The piece carries fixed cables, or the resting run of an energy chain, behind a gantry's rear beam.

- Two pieces, butt welded end to end, make a run of 2,300 mm.
- They rest on the frame's upright steel plates, 6 mm thick and 900 mm apart. Every piece must reach at least one plate.
- Parallel runs lie 80 mm apart, centre to centre.
- The chain is 66 mm wide and 50 mm high. Its end bracket is 50 mm long, with its middle 40 mm from the run's starting end, and takes four M5 screws on 16 mm along by 58 mm across. Their threads are in a 6 mm steel plate, welded under the piece's floor.
- The chain's upper run passes 150 mm above the lower one.
- Chain and lines weigh about 3 kg a metre (estimate).
- Indoors, dusty; 240 a year.

This is a light channel that must guide a 66 mm chain and still fit an 80 mm spacing. I make it from 2 mm S235 sheet, laser cut, bent twice and drilled, then powder coated with the frame. Steel welds directly to the brackets.

The outside width is 74 mm, which leaves 6 mm between neighbouring runs. Inside there are 70 mm, or 2 mm on each side of the chain. The inner bend radius of 2 mm leaves a flat floor of just 66 mm, so a centred chain lies flat. Sides 40 mm high hold the lower run and stay far below the upper one.

At 1,150 mm, a piece is longer than the 900 mm bracket spacing and always meets a bracket. Four 5.5 mm holes near one end take the chain's bracket. They are drilled from below after bending: their edges come within 1.25 mm of the bends, which would pull holes cut in the flat sheet out of round. Every piece has them, so there is only one kind to make and stock.

The model, in CadQuery:

```python
"""Cable tray."""

import cadquery as cq

TRAY_L = 1150
TRAY_W = 74
TRAY_H = 40
TRAY_T = 2
TRAY_R = 2
CHAIN_HOLES = (16, 58)
ANCHOR_AT = 40
CLEAR = {3: 3.4, 4: 4.5, 5: 5.5, 6: 6.6, 8: 9}

channel = (
    cq.Workplane("XY", origin=(0, 0, TRAY_T))
    .box(TRAY_L, TRAY_W - 2 * TRAY_T, TRAY_H, centered=(False, True, False))
    .edges("|X and <Z")
    .fillet(TRAY_R)
)

tray = (
    cq.Workplane("XY")
    .box(TRAY_L, TRAY_W, TRAY_H, centered=(False, True, False))
    .edges("|X and <Z")
    .fillet(TRAY_R + TRAY_T)
    .cut(channel)
    .copyWorkplane(cq.Workplane("XY", origin=(ANCHOR_AT, 0, TRAY_T)))
    .rarray(*CHAIN_HOLES, 2, 2)
    .hole(CLEAR[5], TRAY_T)
)

result = tray
```
